A rescue drone carries batteries above an open bay and two life jackets in it. This part is the bay's roof and ties the hull together lengthwise. Twenty are needed a year, for use in salt spray.

Datum: x from the middle, y aft, z up from the floor.

- Bay walls at y = -124 and 153, each 3 thick, have windows 102.6 wide. Each wall has two angle flanges reaching 10 into the bay, with outer faces at x = ±69 and undersides at z = 175.3. Each flange's end has a half-round notch, 9 across, that clears the side panel's nut there.
- Battery rails lie on top, from y = -129 to 204; screws at x = ±48, y = -105, -35, 63, 135.
- Side panels lie against x = ±70.3, with M4 screws at z = 197, y = -114, 14, 143.
- The upper skin starts at z = 206 and is bonded to the sides.
- Below hang two release units and a siren, on M3 screws at (x,y) = (35,0.5), (19.5,40.5), (35,92.5), (-35,28.5), (-19.5,-11.5), (-35,-63.5), (34,126), (-10,126).
- A hard landing presses down with 700 N.

A roof with two sides that also take panel screws is a channel, so it is one laser blank of 5052 with two bends. It is anodised against salt.

The floor lies at z = 174 to 175 and the sides rise to 217. That gives 11 mm of glue lap in the upper skin and lets the walls' flanges sit inside the corners, where their glue works in shear.

With all 700 N at mid-span, the moment is 700 x 277 / 4 = 48.5 N m. Through the panel screw holes the channel keeps about 970 mm³, so the stress is 50 MPa, and 1 mm sheet is enough.

The floor runs on as a tongue 102 wide, through both windows to y = -129 and 158, so the rails stay supported across the walls. Holes of 4.2 and 5.4 take clinch nuts, because nobody can hold a loose nut above the roof once the hull is closed.

CAD program (build123d, mm):

```python
"""Keel. The bay's roof: a channel bonded onto the frames' flanges and into the top shell."""

from build123d import *

BOND = 0.2
BAY_FRONT = -124
BAY_REAR = 153
PLATE = 3
KEEL_Z, KEEL_T, KEEL_HALF, KEEL_TOP, KEEL_TONGUE = 174, 1, 70.3, 217, 51
BEND_R = 1.5
RAIL_Z = KEEL_Z + KEEL_T
RAIL_SCREW_X, RAIL_SCREWS_Y = 48, (-105, -35, 63, 135)
PANEL_SCREW_Z = 197
PANEL_SCREWS_Y = (-114, 14, 143)
PACK_X, PACK_Y = 35, (BAY_FRONT + BAY_REAR) / 2
BRACKET_SCREWS = [(0, -14), (-15.5, 26), (0, 78)]
SIREN_AT = (12, 126)
SIREN_EAR = 22
DOWN = (Align.CENTER, Align.CENTER, Align.MAX)
X = Vector(1, 0, 0)
Z = Vector(0, 0, 1)


def block(x0, x1, y0, y1, z0, z1, mode=Mode.ADD):
    with Locations((min(x0, x1), min(y0, y1), min(z0, z1))):
        Box(abs(x1 - x0), abs(y1 - y0), abs(z1 - z0), align=Align.MIN, mode=mode)


def holes(places, d, depth, above=0):
    """Holes that start at each place, or so far above it, and run down its z."""
    with Locations(*places), Locations((0, 0, above)):
        Cylinder(d / 2, depth + above, align=DOWN, mode=Mode.SUBTRACT)


def facing(point, way):
    return Plane(point, z_dir=way).location


def bent_strip(corners, t, r):
    """The section of a bent sheet whose middle runs through the corners."""
    with BuildSketch() as sketch:
        with BuildLine():
            FilletPolyline(*corners, radius=r + t / 2)
        trace(line_width=t)
    return sketch.sketch


def across(y):
    """The plane across the hull at y, with x and z as its axes; it extrudes forward."""
    return Plane.XZ.offset(-y)


def panel_screws(x):
    return [facing((side * x, y, PANEL_SCREW_Z), X * side) for side in (1, -1) for y in PANEL_SCREWS_Y]


RELEASES = [Pos(side * PACK_X, PACK_Y, KEEL_Z) * Rot(0, 0, 90 - side * 90) for side in (1, -1)]
RAIL_SCREWS = [facing((side * RAIL_SCREW_X, y, KEEL_Z), -Z) for side in (1, -1) for y in RAIL_SCREWS_Y]
BRACKET_NUTS = [place * Pos(x, y, KEEL_T) for place in RELEASES for x, y in BRACKET_SCREWS]
SIREN_NUTS = [Pos(SIREN_AT[0] + x, SIREN_AT[1], RAIL_Z) for x in (SIREN_EAR, -SIREN_EAR)]

x, z = KEEL_HALF - KEEL_T / 2, KEEL_Z + KEEL_T / 2
with BuildPart() as part:
    with BuildSketch(across(BAY_REAR - BOND)):
        add(bent_strip([(-x, KEEL_TOP), (-x, z), (x, z), (x, KEEL_TOP)], KEEL_T, BEND_R))
    extrude(amount=BAY_REAR - BAY_FRONT - 2 * BOND)
    block(-KEEL_TONGUE, KEEL_TONGUE, BAY_FRONT - PLATE - 2, BAY_REAR + PLATE + 2, KEEL_Z, RAIL_Z)
    holes(panel_screws(KEEL_HALF), 5.4, KEEL_T)
    holes(BRACKET_NUTS + SIREN_NUTS, 4.2, KEEL_T)
    holes(RAIL_SCREWS, 3.2, KEEL_T)

result = part.part
```
